We need 3,600 greased sliding jaws a year for an air gripper, good for 5 million cycles. Heights are from the slot floor and radii from the gripper's axis, with the jaw open; it closes 4 mm inward.

- Slot: 14 wide and 5 high, then a 10 wide throat up to 14, its lower edges chamfered 0.5.
- Finger face at 17: M5 screws at radii 18.7 and 31.7, a 4 mm cross key at 25.2.
- Middle disc: underside at 12.5, notch 10.4 wide, ending at radius 9.7.
- A T-hook drives the jaw, sloping 45° down and outward: web 3, head 5.6, root radii 0.5. Square to the slope, from the axis at height 4.5, the hub's ramp lies at 6 and the head's faces at 8.8 and 11.8. It drops in from above at assembly.

Loads: hook 557 N closing, 600 N opening; fingertip, 40 mm above the face, 236 N; axial pull 880 N.

The sliding faces see millions of loaded strokes, so the jaw is milled from 16MnCr5, case-hardened, and ground on foot, ramps and key groove.

The foot is 13.94 × 4.94 mm, leaving 0.06 mm of play each way. The neck is 9.5 mm wide and stays off the throat. The finger block is 22 mm long, so it stops 0.5 mm short of the notch's end when closed. A lower nose reaches 7 mm further in under the disc, to hold more of the hook and lengthen the guide.

The T-groove follows the 45° slope. Its faces lie at 8.77 and 11.83 mm, giving the hook 0.06 mm of play. It is 6.7 mm wide with a 4.1 mm neck, so the hook's edges miss the 0.5 mm radii behind the lips. Those radii relieve the loaded roots. The mouth flares to take the descending hook and to keep load off the lips' free ends.

The model, in build123d:

```python
"""Jaw. Its origin is on the sole, under the key groove: at radius 25.2 with the jaw open, and 0.03 above the slot floor. x points outward, z to the finger face.

SLOT_Z, COVER_Z, WEDGE_Z and JAW_Z are heights from the gripper's rear face, 31 below the slot floor.
"""

import math
from build123d import *

M5 = (5, 0.8, 4.2)
DRILL_POINT = 140
STROKE = 4
RAMP_ANGLE = 45  # jaw travel equals piston travel
BODY_H = 45
SLOT_W = 10
SLOT_Z = 31  # floor of the guides
TEE_W, TEE_H = 14, 5
GUIDE_PLAY = 0.06
COVER_T = 1.5
COVER_Z = BODY_H - COVER_T
WEDGE_Z = SLOT_Z + STROKE + 0.5
HUB_RAMP, HOOK_INNER, HOOK_OUTER = 6, 8.8, 11.8
HOOK_W = 5.6
WEB_W = 3
HOOK_ROOT_R = 0.5  # under the hooks and behind the jaws' lips, ground smooth with the ramps
LEAN = math.radians(RAMP_ANGLE)
JAW_R = 25.2  # open
JAW_W, BLOCK_L, JAW_PROUD, PAD_CHAMFER = 9.5, 22, 3, 0.2
FINGER_PITCH, FINGER_MOUTH_D = 13, 5.9
FINGER_THREAD, FINGER_DRILL_DEPTH = 8, 10
KEY_W, KEY_DEPTH = 4, 2.5  # for a DIN 6885 key, 4 wide
NOSE_L, NOSE_CHAMFER, NOSE_GAP = 7, 2.3, 0.4
FOOT_W, FOOT_H = TEE_W - GUIDE_PLAY, TEE_H - GUIDE_PLAY
FOOT_LEAD_L, FOOT_LEAD_W, ROOT_FILLET = 4, 1.7, 0.5
HOOK_PLAY, HUB_GAP, GROOVE_FLARE = 0.06, 0.3, 0.4
HOOK_SIDE_GAP = HOOK_ROOT_R + 0.05  # the edges of hook and lips stay off each other's root radii
LIP_FLARE = 1.1  # leads the web in, and keeps the hook's load off the free ends of the groove's walls
JAW_Z = SLOT_Z + GUIDE_PLAY / 2
JAW_H = BODY_H + JAW_PROUD - SLOT_Z
NOSE_H = COVER_Z - NOSE_GAP - SLOT_Z
NOSE_X = -BLOCK_L / 2 - NOSE_L
GROOVE_W, GROOVE_NECK_W = HOOK_W + 2 * HOOK_SIDE_GAP, WEB_W + 2 * HOOK_SIDE_GAP
JAW_RAMP, GROOVE_INNER, GROOVE_OUTER = HUB_RAMP + HUB_GAP, HOOK_INNER - HOOK_PLAY / 2, HOOK_OUTER + HOOK_PLAY / 2
WEDGE_IN_JAW = (-JAW_R, 0, WEDGE_Z - JAW_Z)
GROOVE_MOUTH = (JAW_R + NOSE_X + NOSE_CHAMFER) * math.sin(LEAN) - (JAW_Z + NOSE_H - WEDGE_Z) * math.cos(LEAN)  # along the slope
DOWN = (Align.CENTER, Align.CENTER, Align.MAX)


def polar(radius, angle, across=0):
    """The point at that radius and angle, moved sideways (anticlockwise) by across."""
    c, s = math.cos(math.radians(angle)), math.sin(math.radians(angle))
    return (radius * c - across * s, radius * s + across * c)


def about_x(half):
    """An outline that is symmetric about its x axis, from the points of its upper half."""
    return half + [(x, -y) for x, y in reversed(half)]


def point_length(d):
    return d / 2 / math.tan(math.radians(DRILL_POINT / 2))


def hole(d, depth, drill_d=0, drill_depth=0, mouth_d=0):
    """A hole down from z = 0: d to depth, its pointed drilling below if it is tapped or reamed, and a 90 degree mouth."""
    mouth = [(mouth_d / 2, 0), (d / 2, (d - mouth_d) / 2)] if mouth_d else [(d / 2, 0)]
    drilling = [(drill_d / 2, -depth), (drill_d / 2, -drill_depth)] if drill_d else []
    with BuildPart(mode=Mode.PRIVATE) as cut:
        with BuildSketch(Plane.XZ):
            Polygon((0, 0), *mouth, (d / 2, -depth), *drilling, (0, -(drill_depth or depth) - point_length(drill_d or d)), align=None)
        revolve(axis=Axis.Z)
    return cut.part


def tapped(thread, depth, drill_depth, mouth_d=0):
    return hole(thread[0], depth, thread[2], drill_depth, mouth_d)


def ramp_plane(origin=(0, 0, 0), angle=0):
    """A plane across a hook: x runs across the jaw, y square to the ramps, z along the slope."""
    return Plane(origin, x_dir=(*polar(0, angle, 1), 0), z_dir=(*polar(math.sin(LEAN), angle), -math.cos(LEAN)))


def ramp_face(height, origin=(0, 0, 0), angle=0):
    """The plane of a ramp at that height: x runs down the slope, y across the jaw."""
    across = ramp_plane(origin, angle)
    return Plane(origin, x_dir=across.z_dir, z_dir=across.y_dir).offset(height)


def foot_outline():
    """The jaw's foot in plan, tapered at its inner end to find the T-slot."""
    return about_x([(BLOCK_L / 2, FOOT_W / 2), (NOSE_X + FOOT_LEAD_L, FOOT_W / 2), (NOSE_X, FOOT_W / 2 - FOOT_LEAD_W)])


def hook_room(width):
    """The section of a jaw's groove behind its lips, rounded where they join its walls."""
    with BuildSketch(mode=Mode.PRIVATE) as room:
        with Locations((0, GROOVE_INNER)):
            Rectangle(width, GROOVE_OUTER - GROOVE_INNER, align=(Align.CENTER, Align.MIN))
        fillet(room.vertices().group_by(Axis.Y)[0], HOOK_ROOT_R)
    return room.sketch


with BuildPart() as jaw:
    # neck: the finger block, and the nose that runs under the centre cover
    with BuildSketch(Plane.XZ) as side:
        Polygon((NOSE_X, 0), (BLOCK_L / 2, 0), (BLOCK_L / 2, JAW_H), (-BLOCK_L / 2, JAW_H), (-BLOCK_L / 2, NOSE_H),
                (NOSE_X + NOSE_CHAMFER, NOSE_H), (NOSE_X, NOSE_H - NOSE_CHAMFER), align=None)
        fillet(side.vertices().sort_by_distance((-BLOCK_L / 2, NOSE_H))[0], ROOT_FILLET)
    extrude(amount=JAW_W / 2, both=True)
    with BuildSketch():
        Polygon(*foot_outline(), align=None)
    extrude(amount=FOOT_H)
    fillet([e for e in jaw.edges().filter_by(Axis.X) if abs(e.center().Z - FOOT_H) < 0.01 and abs(e.center().Y) < SLOT_W / 2], ROOT_FILLET)
    # finger face: key groove and two threads
    with Locations((0, 0, JAW_H)):
        Box(KEY_W, FOOT_W, KEY_DEPTH, align=DOWN, mode=Mode.SUBTRACT)
    chamfer(jaw.edges().group_by(Axis.Z)[-1], PAD_CHAMFER)
    with Locations((-FINGER_PITCH / 2, 0, JAW_H), (FINGER_PITCH / 2, 0, JAW_H)):
        add(tapped(M5, FINGER_THREAD, FINGER_DRILL_DEPTH, FINGER_MOUTH_D), mode=Mode.SUBTRACT)
    # sloping face, and the T-groove for the wedge's hook
    with BuildSketch(ramp_plane(WEDGE_IN_JAW)):
        Rectangle(2 * FOOT_W, JAW_RAMP, align=(Align.CENTER, Align.MIN))
        Rectangle(GROOVE_NECK_W, GROOVE_OUTER, align=(Align.CENTER, Align.MIN))
        add(hook_room(GROOVE_W))
    extrude(amount=BLOCK_L, both=True, mode=Mode.SUBTRACT)
    # the groove's mouth flares, for the hook and for its web
    for along, width in ((GROOVE_MOUTH + GROOVE_FLARE, GROOVE_W), (GROOVE_MOUTH - GROOVE_FLARE, GROOVE_W + 4 * GROOVE_FLARE)):
        with BuildSketch(ramp_plane(WEDGE_IN_JAW).offset(along)):
            add(hook_room(width))
    loft(ruled=True, mode=Mode.SUBTRACT)
    with BuildSketch(ramp_face(JAW_RAMP, WEDGE_IN_JAW)):
        Polygon(*about_x([(GROOVE_MOUTH + LIP_FLARE, GROOVE_NECK_W / 2), (GROOVE_MOUTH, GROOVE_NECK_W / 2 + LIP_FLARE)]), align=None)
    extrude(amount=GROOVE_OUTER - JAW_RAMP, mode=Mode.SUBTRACT)

result = jaw.part
```
